- Links the two drives of a robot's shoulder, which swing the arm forwards and sideways.
- Datum: the shoulder's centre, where both axes cross.
- First drive: its output, 48 mm across, faces outwards 64 mm inboard of the centre, with six M4 threads on a 36 mm circle, the first straight back.
- Second drive: 74 mm across, its back face 26 mm behind the centre, with six M4 threads on a 58 mm circle, the first straight up.
- Either drive peaks at 40 N m.
- A 4.5 mm cable leaves the first drive's bore and is held by a clip, whose M3 screw sits 10 mm ahead of that drive's axis and 25 below. Further on it reaches the second drive's bore from behind, coming up 18° inboard of vertical.
- A cover turns about the second drive's axis, reaches 52.5 mm from it and leaves a slot from 24 to 35 mm behind the centre. Cable and screws behind the second drive must stay inside the slot, and those on the first output clear of the cover.
- 20 a year, 10 for each arm.

The drives face at right angles, so the yoke is an L: a 6 mm plate on the first output and a 7 mm plate behind the second drive. Milling it from solid 6061-T6 keeps both faces square and puts no joint in the corner.

The neck between them is 36 × 7 mm. At 40 N m of forward swing it twists at about 80 MPa, half of the alloy's shear yield. Sideways torque bends it on edge at 26 MPa, but twists the 6 mm plate, which is 36 mm wide beside the corner, at about 103 MPa. That is the highest of the three, two thirds of shear yield, so this plate must not be thinned.

The rear face ends 33 mm behind the centre, 2 mm inside the slot, so nothing may stand on it. The M4 heads sink 4.2 mm, and the cable lies flush in a groove 4.5 mm wide and deep. Holes of 24 and 36 mm leave room round the drives' bores. On the first plate the M4 heads stand 4 mm proud, 54 mm inboard of the centre, and clear the cover by 1.5 mm.

Groove and clip thread are repeated above the centre. Turned over, the same part fits the other arm.

CAD program (build123d, mm):

```python
"""Shoulder yoke."""

import math
from functools import cache
from build123d import *

LEFT = (1, 0, 0)
RIGHT = (-1, 0, 0)
BACK = (0, 1, 0)
UP = (0, 0, 1)
CLEAR = {2.5: 2.9, 3: 3.4, 4: 4.5, 5: 5.5, 6: 6.6, 10: 11}
COUNTERBORE = {3: 6, 4: 8, 5: 9.5}
FRAME_X = 72
FRAME_T = 6
SHOULDER = (198, 34, 1642)
LARGE = (74, 56, 48, 12, 4, 36, 58)
YOKE_X = FRAME_X + FRAME_T + LARGE[1] - SHOULDER[0]
YOKE_T = 6
ROLL_Y = 26
BRACKET_T = 7
HARNESS_D = 4.5
YOKE_CLIP_Z = -25
YOKE_GROOVE = 18
UNDER = (Align.CENTER, Align.CENTER, Align.MAX)
FAR = 400


def seat(at, way=UP, x=None):
    """A place whose z points along way."""
    return Location(Plane(at, z_dir=way, x_dir=x))


def ring_of(d, count, z=0, start=0):
    return [(d / 2 * math.cos(a := math.radians(start + k * 360 / count)), d / 2 * math.sin(a), z) for k in range(count)]


def placed(place, points):
    return [(place * Pos(p)).position for p in points]


def outline(points, plane=Plane.XY):
    """A polygon; a third number rounds that corner."""
    with BuildSketch(plane) as sketch:
        Polygon(*(p[:2] for p in points), align=None)
        for x, y, radius in (p for p in points if len(p) > 2):
            fillet(sketch.vertices().sort_by_distance((x, y, 0))[0], radius)
    return sketch.sketch


def prism(points, axis, start=-FAR, end=FAR, grow=0):
    """An outline drawn out along "x" (points are y, z), "y" (x, z) or "z" (x, y)."""
    plane, way = {"x": (Plane.YZ.offset(start), LEFT), "y": (Plane.XZ.offset(-start), BACK), "z": (Plane.XY.offset(start), UP)}[axis]
    face = outline(points, plane).face()
    return Solid.extrude(Face(face.outer_wire().offset_2d(grow)) if grow else face, Vector(way) * (end - start))


def holes(d, depth, points, way=UP):
    """Holes into a face that looks along way."""
    with Locations(*(seat(p, way) for p in points)):
        Cylinder(d / 2, depth, align=UNDER, mode=Mode.SUBTRACT)


def sunk(m, depth, points, way=UP, deep=None):
    """Clearance holes with counterbores."""
    holes(CLEAR[m], depth, points, way)
    holes(COUNTERBORE[m], deep or m + 0.2, points, way)


CLIP_REACH = 10


def about_roll(s, angle, radius, y=0, aside=0):
    """A point at an angle inward from straight down, and so far aside towards the outside."""
    sin, cos = math.sin(math.radians(angle)), math.cos(math.radians(angle))
    return s * (aside * cos - radius * sin), y, -radius * cos - aside * sin


YOKE_GROOVES = [[about_roll(1, angle, r, ROLL_Y + BRACKET_T) for r in (16, 36)] for angle in (YOKE_GROOVE, 180 - YOKE_GROOVE)]


def grooves(runs, way):
    """The harness is pressed into these, flush with a face that looks along way."""
    for a, b in runs:
        with BuildSketch(Plane((Vector(a) + b) / 2, x_dir=Vector(b) - a, z_dir=way)) as groove:
            SlotCenterToCenter(math.dist(a, b), HARNESS_D)
        extrude(groove.sketch, -HARNESS_D, mode=Mode.SUBTRACT)


@cache
def make_shoulder_yoke():
    """From the pitch drive's flange to the back of the roll drive."""
    rear, half, r, ear = ROLL_Y + BRACKET_T, 18, LARGE[2] / 2 + 1, 5 - YOKE_CLIP_Z
    with BuildPart() as yoke:
        add(prism([(-r, -ear, 18), (8, -ear, 20), (ROLL_Y - 3, -half, 6), (ROLL_Y, -half), (ROLL_Y, half), (ROLL_Y - 3, half, 6), (8, ear, 20), (-r, ear, 18)], "x", YOKE_X, YOKE_X + YOKE_T))
        with BuildSketch(Plane.XZ.offset(-ROLL_Y)) as arm:
            Circle(35)
            Rectangle(-YOKE_X, 2 * half, align=(Align.MAX, Align.CENTER))
            fillet(arm.vertices().filter_by(lambda v: -35 < v.X < -20 and abs(v.Y) > 1), 8)
        extrude(amount=-BRACKET_T)
        holes(24, YOKE_T, [(YOKE_X, 0, 0)], RIGHT)
        holes(CLEAR[4], YOKE_T, placed(seat((YOKE_X, 0, 0), RIGHT, BACK), ring_of(LARGE[5], 6)), RIGHT)
        holes(3, YOKE_T, [(YOKE_X, -CLIP_REACH, s * YOKE_CLIP_Z) for s in (1, -1)], RIGHT)
        holes(36, BRACKET_T, [(0, rear, 0)], BACK)
        sunk(4, BRACKET_T, placed(seat((0, rear, 0), BACK, UP), ring_of(LARGE[6], 6)), BACK)
        grooves(YOKE_GROOVES, BACK)
    return yoke.part


result = make_shoulder_yoke()
```
